- Gives a guide rail a straight, level bed on a welded track beam. Lengths are from the splice plane, widths from the rail's centreline.
- Below: the beam's top flange, 180 wide and 10 thick, uneven from welding. The section runs from 0 to 6,000 mm.
- Above: a rail 45 wide, ending at 5,985. Its M12 screws reach 14 mm below its underside; the first stands at 52.5, then one every 105, 57 in all.
- On one of the two beams a stop strip for the rail, 20 high, stands 22.5 mm inside the centreline. Its foot, the lower 10 mm, comes 0.5 mm nearer, to 22.
- At the splice only the beams' end plates may touch.
- Load: 25 kN down or 8.5 kN up, through three guide blocks, most of it at one of them.
- The shop can grind a 6 m section, but not mill it.
- 800 a year.

The flange is neither flat enough for a rail nor thick enough for 14 mm of M12 thread. I add a bright flat of S235, sawn to length and welded on. It starts as 45 x 16. Once the section is welded and straightened, 0.5 mm is ground off, which leaves 15.5: enough for the whole thread, with 1.5 mm to spare under the screw.

Drilling and tapping come after grinding, so that welding cannot pull the 57 holes out of line. By then the flange closes each hole from below, and the tap's lead takes up to three threads, 5.3 mm, where the bar has only 1.5 mm under the screw. So the drill goes on 5 mm into the flange at its full diameter, which gives the tap 6.5 mm. The holes lie 0.5 mm off the bar's middle. That puts one edge 22 mm from the rail's centreline, right against the stop strip's foot, and the same piece serves both beams.

The length is 5,981 mm. The seat begins 2 mm from the splice, so the two sections' seats stay 4 mm apart and cannot hold the end plates open.

CAD program (CadQuery, mm):

```python
"""Rail seat, as ground and tapped. x = 0 is the bar's middle, 2,992.5 mm from the splice plane; the rail's centreline lies at y = -0.5, the stop strip toward -y, and the flange's top at z = 0."""

import cadquery as cq

SEAT_STOCK = 0.5  # a welded section is straightened, set on its feet's places and ground in one holding, as it is too long for the mill
RAIL_SEAT_W = 45
RAIL_SEAT_T = 16 - SEAT_STOCK
SEAT_GAP = 4  # between the seats of the two sections, so that only the end plates meet
RAIL_PITCH = 105
RAIL_HOLES = 38
RAIL_LENGTHS = 3
RAIL_L = RAIL_PITCH * RAIL_HOLES

RAIL_SEAT_L = RAIL_LENGTHS * RAIL_L / 2 - SEAT_GAP

result = (
    cq.Workplane("XY")
    .box(RAIL_SEAT_L, RAIL_SEAT_W, RAIL_SEAT_T, centered=(True, True, False))
    .faces(">Z")
    .workplane(origin=(0, -SEAT_STOCK, 0))
    .rarray(RAIL_PITCH, 1, RAIL_HOLES * RAIL_LENGTHS // 2, 1)
    .hole(12)
)
```
